A case of about 0.6 kg with battery and electronics rides on the back of a cloth waist belt, and has to come off before the belt is washed; this piece stays on the cloth and gives the case a firm seat. The case's back is flat, 134 mm wide and 138 tall, with M3 threads at x ±61, y ±63 from its centre, and its screws are driven from the wearer's side through 8 mm holes in the cloth. The belt is flat over a width of 141 mm there and 170 mm tall; 20 are needed a year.

Cloth alone would let four screws pull through, so the case is screwed to a stiff frame that is sewn down all round. The frame is 140 by 144 mm, which just keeps to the flat of the belt, and 3 mm thick, enough to sink the M3 heads fully on the wearer's side.

Only the rim works, so the middle is open, 116 by 120 mm. That saves about 40 g. The opening's corners have a radius of 14 mm: square ones would come within 1 mm of the screw heads, and these leave more than 6.

Stitch holes of 1.5 mm run round the edge, about 5 mm apart and 2.5 in, so the load is shared by over a hundred stitches. PA12 stands washing and sweat. Sintering makes all the holes in one go, and 20 a year need no tool.

The part in FreeCAD (millimetres):

```python
"""Rear plate."""

import math

import FreeCAD as App
import Part
from FreeCAD import Vector

STITCH_D = 1.5
STITCH_PITCH = 5
PLATE_T = 3
M3_CLEAR = 3.4
M3_SINK = 6.72
REAR_W = 134
REAR_H = 138
REAR_RIM = 3
REAR_SCREWS = [(x * (REAR_W / 2 - 6), y * (REAR_H / 2 - 6)) for x in (-1, 1) for y in (-1, 1)]


def outline(width, height, radius):
    """Edges of a rounded rectangle, counterclockwise from the top of its left side."""
    x, y = width / 2, height / 2
    a, b = x - radius, y - radius
    c = radius * (1 - math.sqrt(0.5))

    def line(start, end):
        return Part.makeLine(Vector(*start), Vector(*end))

    def arc(start, middle, end):
        return Part.Arc(Vector(*start), Vector(*middle), Vector(*end)).toShape()

    return [
        line((-x, b, 0), (-x, -b, 0)),
        arc((-x, -b, 0), (-x + c, -y + c, 0), (-a, -y, 0)),
        line((-a, -y, 0), (a, -y, 0)),
        arc((a, -y, 0), (x - c, -y + c, 0), (x, -b, 0)),
        line((x, -b, 0), (x, b, 0)),
        arc((x, b, 0), (x - c, y - c, 0), (a, y, 0)),
        line((a, y, 0), (-a, y, 0)),
        arc((-a, y, 0), (-x + c, y - c, 0), (-x, b, 0)),
    ]


def stitches(width, height, radius, inset=2.5):
    """Places for stitch holes along the rim of a rounded flange."""
    edges = outline(width - 2 * inset, height - 2 * inset, max(radius - inset, 1))
    length = sum(e.Length for e in edges)
    count = 2 * round(length / STITCH_PITCH / 2)
    places = []
    start = 0
    for edge in edges:
        while len(places) < count and len(places) * length / count < start + edge.Length:
            along = len(places) * length / count - start
            places.append(edge.valueAt(edge.getParameterByLength(along)))
        start += edge.Length
    return places


def rounded(width, height, radius):
    return Part.Face(Part.Wire(outline(width, height, radius)))


width, height = REAR_W + 2 * REAR_RIM, REAR_H + 2 * REAR_RIM
rim = stitches(width, height, 9)

# the case comes off it, so that the belt can be washed
plate = rounded(width, height, 9).extrude(Vector(0, 0, PLATE_T))
opening = rounded(width - 24, height - 24, 14)
opening.translate(Vector(0, 0, -1))
plate = plate.cut(opening.extrude(Vector(0, 0, PLATE_T + 2)))

holes = [Part.makeCylinder(STITCH_D / 2, PLATE_T + 2, p + Vector(0, 0, -1)) for p in rim]
sink_depth = (M3_SINK - M3_CLEAR) / 2  # 90 degree countersink
for x, y in REAR_SCREWS:
    holes.append(Part.makeCylinder(M3_CLEAR / 2, PLATE_T + 2, Vector(x, y, -1)))
    holes.append(Part.makeCone(M3_SINK / 2, M3_CLEAR / 2, sink_depth, Vector(x, y, 0)))
plate = plate.cut(holes)

result = plate
Part.show(result)
```
